On the left of a scrubber's brush deck, something flexible must keep flung water in.
- It lies inside a steel rim, 2.8 mm in from the rim's outer face. That face has a radius of 173 about the brush axis through 156 degrees, then a short reverse bend of 80 radius and a straight tail of 51.
- The brush is 325 in diameter at the floor and turns at 200 rpm.
- Five 6 mm screw shoulders carry it, at 18, 71 and 122 degrees along that arc and mid-tail. Their common line is 63.5 above the floor when it hangs lowest; at 122 degrees there are two, 5.5 above and below the line.
- A metal strap, 22 high and centred on that line, backs it from inside. It ends 14 short of the tail's end.
- As the bristles wear, the deck sinks; this part must then rest on the floor and slide up by 11 without folding.
- Alkaline water. 300 a year.

A soft strip that can touch the floor without marking it suggests rubber. I take natural rubber sheet, 3 mm thick, which stands up to water and alkali. Its curve stiffens it; whether it always slides up before it folds is to be tested. It is die cut flat with its holes, and the strap bends it to the rim's curve.

The strip is 72.5 high. Its top is level with the strap's, 11 above the screw line, so the strap backs the whole upper band, except for the last 14 of the tail. Its foot hangs 2 above the floor with new bristles and comes to rest only as the deck sinks.

The inner face has a radius of 167.2, which keeps 4.7 from the bristles at 162.5.

The holes are 5.5 for shoulders of 6. The rubber stretches over them and grips, so strip and screws slide as one and the steel slots take the rubbing.

The part in FreeCAD (millimetres):

```python
"""Left skirt. Drawn bent to the rim, but with its holes free: they stretch over the screws' shoulders.
z = 0 is the screws' common line, 63.5 above the floor; the brush axis is at x = -100, y = -163, and x runs aft."""

from math import cos, radians, sin
import FreeCAD as App
import Part
from FreeCAD import Vector

SIDES = (-1, 1)  # left, right
UP = Vector(0, 0, 1)
CLEARANCE = {3: 3.4, 4: 4.5, 5: 5.5, 6: 6.6, 8: 9, 10: 11}
BRUSH_X = -100
BRUSH_Y = 163
DECK_R, DECK_Z, RIM_H, RIM_T = 173, 86, 34, 2
SKIRT_T = 3
SKIRT_FOOT = 2
SKIRT_FLOAT = 11
SKIRT_PLAY = 0.8
RIM_START, RIM_END, RIM_RETURN_R, RIM_TAIL, RIM_SCREWS, RIM_PAIR = 33, 33, 80, 51, (-15, 38, 89), 11  # screws: degrees from straight ahead


def rod(diameter, low, high, point, way):
    return Part.makeCylinder(diameter / 2, high - low, point + way * low, way)


def turned(vector, angle):
    return App.Rotation(UP, angle).multVec(vector)


def walk(start, heading, runs, offset=0):
    """The edges of a run of straights and arcs, moved to their left by offset."""
    point, edges = Vector(*start), []
    for run in runs:
        way, left = (turned(Vector(1, 0, 0), heading + turn) for turn in (0, 90))
        first = point + left * offset
        if len(run) == 1:
            point = point + way * run[0]
            edges.append(Part.LineSegment(first, first + way * run[0]).toShape())
        else:
            centre = point + left * (run[0] if run[1] > 0 else -run[0])
            edges.append(Part.Arc(*(centre + turned(first - centre, run[1] * share) for share in (0, 0.5, 1))).toShape())
            point, heading = centre + turned(point - centre, run[1]), heading + run[1]
    return edges


def ribbon(path, right, left):
    """The face between two offsets of a path."""
    a, b = walk(*path, right), walk(*path, left)
    a_start, b_start = (edges[0].valueAt(edges[0].FirstParameter) for edges in (a, b))
    a_end, b_end = (edges[-1].valueAt(edges[-1].LastParameter) for edges in (a, b))
    return Part.Face(Part.Wire([*a, Part.makeLine(a_end, b_end), *reversed(b), Part.makeLine(b_start, a_start)]))


def spot(path, offset, run, share, z):
    """A place on a path, and the way to the path's left."""
    edge = walk(*path, offset)[run]
    parameter = edge.FirstParameter + (edge.LastParameter - edge.FirstParameter) * share
    return edge.valueAt(parameter) + Vector(0, 0, z), UP.cross(edge.tangentAt(parameter))


RIM_PATH = ((BRUSH_X - DECK_R * cos(radians(RIM_START)), BRUSH_Y - DECK_R * sin(radians(RIM_START)), 0), 90 + RIM_START,
            [(DECK_R, -90 - RIM_START - RIM_END), (4,), (RIM_RETURN_R, RIM_END), (RIM_TAIL,)])
RIM_Z = DECK_Z - RIM_H / 2
SKIRT_Z = RIM_Z - SKIRT_FLOAT / 2
SKIRT_STRAP_H, SKIRT_IN = RIM_H - SKIRT_FLOAT - 1, RIM_T + SKIRT_PLAY


def rim_screws():
    """On the right rim, about its middle height; the outermost place has two screws."""
    shares = [(angle + RIM_START) / -RIM_PATH[2][0][1] for angle in RIM_SCREWS]
    pair_of = [spot(RIM_PATH, 0, 0, shares[-1], end * RIM_PAIR / 2) for end in SIDES]
    return [spot(RIM_PATH, 0, 0, share, 0) for share in shares[:-1]] + pair_of + [spot(RIM_PATH, 0, 3, 0.5, 0)]


def deck_band(outside, thickness, low, high, hole_diameter):
    """A strip that follows the right rim, so far inside its outer face."""
    face = ribbon(RIM_PATH, -outside - thickness, -outside)
    face.translate(Vector(0, 0, low))
    band = face.extrude(Vector(0, 0, high - low))
    return band.cut([rod(hole_diameter, -12, 1, point, way) for point, way in rim_screws()])


skirt = deck_band(SKIRT_IN, SKIRT_T, SKIRT_FOOT - SKIRT_Z, SKIRT_STRAP_H / 2, CLEARANCE[5])
skirt = skirt.mirror(Vector(0, 0, 0), Vector(0, 1, 0))

result = skirt
Part.show(result)
```
